This part holds a stack of 59 cover glasses upright in an open plastic tray, so that a user can take one by its edge or lift out the whole stack. Measured from the tray's rim plane, the room is 80 x 35.5 mm at the rim, its walls close in by 1 degree a side, and a soft pad lies 11.3 mm down; the part rests on that pad and may not rise above the rim, where a lid closes. Each glass is 55 mm long, 24 mm high and 0.145 mm thick, stands on its long edge on the pad, and takes 0.155 mm of stack with its air gap; at least 10 mm must stay free to grip, the glass may not touch the tray's walls, and the stack, 28 g in all, needs room to be fanned. We need 200,000 a year, fitted by hand in seconds.

Bare glass edges need a soft holder, and hand fitting in seconds rules out glue. I choose polyurethane foam, with slot and outline die-cut in one stroke.

The outline is 80.8 x 35.9 mm, so the tray squeezes and grips it. The excess at the rim is 0.8 mm lengthwise but only 0.4 mm across, because the slot gives in that direction. Foam skived to 11.2 mm ends 0.1 mm below the rim.

The stack is 59 x 0.155 = 9.1 mm thick. A 57 x 12.7 mm slot leaves room to fan it, and lets it lean back about 16 degrees on the rear edge. The glass then shows 24 x cos 16° - 11.2 = 11.9 mm. Squeezed in the tray, the slot narrows to about 12.1 mm and the glass stands slightly steeper.

At least 11.6 mm of foam surrounds the slot and keeps the glass off the walls. Corners are rounded, 1.2 mm outside and 0.5 mm in the slot.

The model, in CadQuery:

```python
"""Insert, with its origin in the middle of its underside, which rests on the pad 11.3 mm below the tray's rim plane; Z points up."""

import cadquery as cq

GLASS_L = 55
LENGTH, WIDTH, DEPTH = 82, 37.5, 16.5
WALL = 1
FLOOR = 1.2
OVERSIZE, FOAM_R = 0.8, 1.2
FOAM_L = LENGTH - 2 * WALL + OVERSIZE
INSERT_W = WIDTH - 2 * WALL + OVERSIZE / 2  # squeezed less across, where the slot gives
FLOOR_PAD_T = 4
SEAT_Z = FLOOR + FLOOR_PAD_T
INSERT_T = DEPTH - SEAT_Z - 0.1  # skived to just under the rim
SLOT_L, SLOT_W, SLOT_R = GLASS_L + 2, 12.7, 0.5  # squeezed to about 56 x 12.1 in the base, round a stack of 55 x 9.1
width = INSERT_W
thickness = INSERT_T
slotted = True

foam = cq.Workplane("XY").rect(FOAM_L, width).extrude(thickness).edges("|Z").fillet(FOAM_R)
if slotted:
    slot = cq.Workplane("XY").rect(SLOT_L, SLOT_W).extrude(thickness).edges("|Z").fillet(SLOT_R)
    foam = foam.cut(slot)

result = foam
```
